Background: a welded air tank needs a closure at each end of its cylindrical shell. The second one goes on when nobody can reach the inside any more.

- Shell: outside 914.4 mm, bore 901.7 mm, square-cut ends, up to 1% out of round. The joint is welded from outside only and must be fully backed.
- Pressure 13.8 bar to ASME VIII-1, allowable stress 138 MPa, joint efficiency 0.85 for a dished head, with at least 0.8 mm left for corrosion.
- Depth beyond the shell's end at most 300 mm; volume at least 100 litres.
- On the axis, a drain or vent fitting passes through. Its pilot is 42.6 mm in diameter and its flange 47 mm. It is welded on both sides and must end flush inside, so that water runs out.
- The lower one rests on a coaxial ring of 673 mm inside diameter, carrying 20 kN on water test.
- 1,200 are needed each year.

A flat end would be about 52 mm thick at this pressure, so the head is dished: crown radius 815 mm, knuckle 162 mm, close to a 2:1 ellipse and 261 mm deep. It is spun from 9.525 mm P355 plate, which at 1,200 a year avoids full-size press dies. Spinning may thin it by 30%, to 6.7 mm; the code needs 5.3 mm.

The joint has to be backed from within, so the rim is joggled inward and carries a 20 mm lip. The lip is turned to 900.9 mm, 0.4 mm clear a side, with a wall of 6 mm. Its 2.5 mm lead-in rounds up a shell that is 2.25 mm out on the radius. A bevel behind the lip stops the shell's end and makes a 60° weld groove.

The centre hole is 43 mm. A short land centres the fitting, then a 45° bevel 7 mm deep takes the inner weld flush.

The part in build123d (millimetres):

```python
"""Head."""

from math import acos, asin, cos, degrees, radians, sin, sqrt, tan
from typing import NamedTuple
from build123d import *

INCH = 25.4
PLATE = INCH / 4  # the shell's wall
HEAD_PLATE = 3 * INCH / 8  # keeps 6.7 where spinning thins it most, by 30%
TANK_R = 18 * INCH
CROWN_R, KNUCKLE_R, FLANGE = 815, 162, 12
JOGGLE_R = 2 * HEAD_PLATE  # inside both bends
LIP, LIP_PLAY = 20, 0.4  # length; play a side
LIP_WALL = 6  # as turned: the thinnest spun rim still cleans up
LEAD_IN, LEAD_IN_LENGTH = 2.5, 7  # rounds up a shell that is 1% oval
GROOVE_ANGLE = radians(60)  # between the shell's end and the bevel behind the lip
LIP_R = TANK_R - PLATE - LIP_PLAY
CROWN_ANGLE = asin((TANK_R - KNUCKLE_R) / (CROWN_R - KNUCKLE_R))
JOGGLE_ANGLE = acos(1 - (PLATE + LIP_PLAY + LIP_WALL - HEAD_PLATE) / (2 * JOGGLE_R + HEAD_PLATE))
DISH_DEPTH = CROWN_R - (CROWN_R - KNUCKLE_R) * cos(CROWN_ANGLE)
LIP_Z = DISH_DEPTH + FLANGE + (2 * JOGGLE_R + HEAD_PLATE) * sin(JOGGLE_ANGLE)
NPT_TAPER, NPT_HEIGHT = 1 / 16, 0.75  # on the diameter; of the pitch
PORT_PLAY = 0.4  # a coupling's pilot in its hole, on the diameter
LEDGE = 2  # the flange's seat round the hole; narrow, so that the fillet fills it where the wall curves away
EDGE = 1


class Port(NamedTuple):
    """A weld coupling with a female NPT taper thread to ASME B1.20.1. Its flange seats on the tank's wall, and its pilot passes through."""

    npt: str
    pipe: float  # the pipe's outside diameter
    tpi: float
    e1: float  # the standard's pitch diameter at the mouth
    flange: float  # diameter
    neck: float  # diameter at the face
    proud: float  # face above the seat
    length: float  # from the face to the pilot's end
    thread: float  # its depth
    drill: float = 0  # the passage of a small port
    rim: float = 8  # the flange's upright edge, a land for the fillet outside

    @property
    def pitch(self):
        return INCH / self.tpi

    @property
    def major(self):
        # The thread is cut tapered; this is the major diameter at its inner end
        return round(self.e1 + NPT_HEIGHT * self.pitch - self.thread * NPT_TAPER, 2)

    @property
    def relief(self):
        # Depth to which the thread's relief runs: right through a large port
        return self.thread + 3 * self.pitch if self.drill else self.length + EDGE

    @property
    def hole(self):
        return self.flange - 2 * LEDGE

    @property
    def pilot(self):
        return self.hole - PORT_PLAY

    @property
    def seat(self):
        return self.flange + 2 * EDGE


POLE = Port("3/4", 26.67, 14, 25.12, flange=47, neck=40, proud=18, length=27.5, thread=17, drill=22, rim=14)  # vent and drain
POLE_BEVEL = 7  # weld groove inside the head, where the coupling ends flush so that the tank drains
POLE_SEAT = CROWN_R - sqrt(CROWN_R**2 - (POLE.hole / 2) ** 2)  # the hole's edge, under the crown


def head_line(inset):
    """The head's section from pole to rim, at that depth under its outer face."""
    crown, joggle = degrees(CROWN_ANGLE), degrees(JOGGLE_ANGLE)
    with BuildLine() as line:
        dish = JernArc((0, inset), (1, 0), CROWN_R - inset, crown)
        knuckle = JernArc(dish @ 1, dish % 1, KNUCKLE_R - inset, 90 - crown)
        flange = PolarLine(knuckle @ 1, FLANGE, 90)
        step_in = JernArc(flange @ 1, flange % 1, JOGGLE_R + HEAD_PLATE - inset, joggle)
        step_up = JernArc(step_in @ 1, step_in % 1, JOGGLE_R + inset, -joggle)
        PolarLine(step_up @ 1, LIP, 90)
    return line.wire()


def lip_outline():
    """(radius, z) as turned, from the rim: lead-in, lip, and the bevel of the weld groove."""
    rim = LIP_Z + LIP
    return [(LIP_R - LEAD_IN, rim), (LIP_R, rim - LEAD_IN_LENGTH), (LIP_R, LIP_Z), (TANK_R, LIP_Z - (TANK_R - LIP_R) * tan(GROOVE_ANGLE))]


def pole_outline():
    """(radius, z) of the hole in a head, from outside: the land that centres the coupling, then the 45 degree weld bevel."""
    r, land = POLE.hole / 2, POLE_SEAT + HEAD_PLATE - POLE_BEVEL
    return [(r, 0), (r, land), (r + HEAD_PLATE, land + HEAD_PLATE)]


outside, inside = head_line(0), head_line(HEAD_PLATE)
lip, pole = lip_outline(), pole_outline()
with BuildPart() as head:
    with BuildSketch(Plane.XZ):
        with BuildLine():
            add([outside, inside])
            Line(outside @ 0, inside @ 0)
            Line(outside @ 1, inside @ 1)
        make_face()
        Polygon(*lip, (TANK_R, lip[0][1]), align=None, mode=Mode.SUBTRACT)
        Polygon(*pole, (0, pole[-1][1]), (0, 0), align=None, mode=Mode.SUBTRACT)
    revolve(axis=Axis.Z)

result = head.part
```
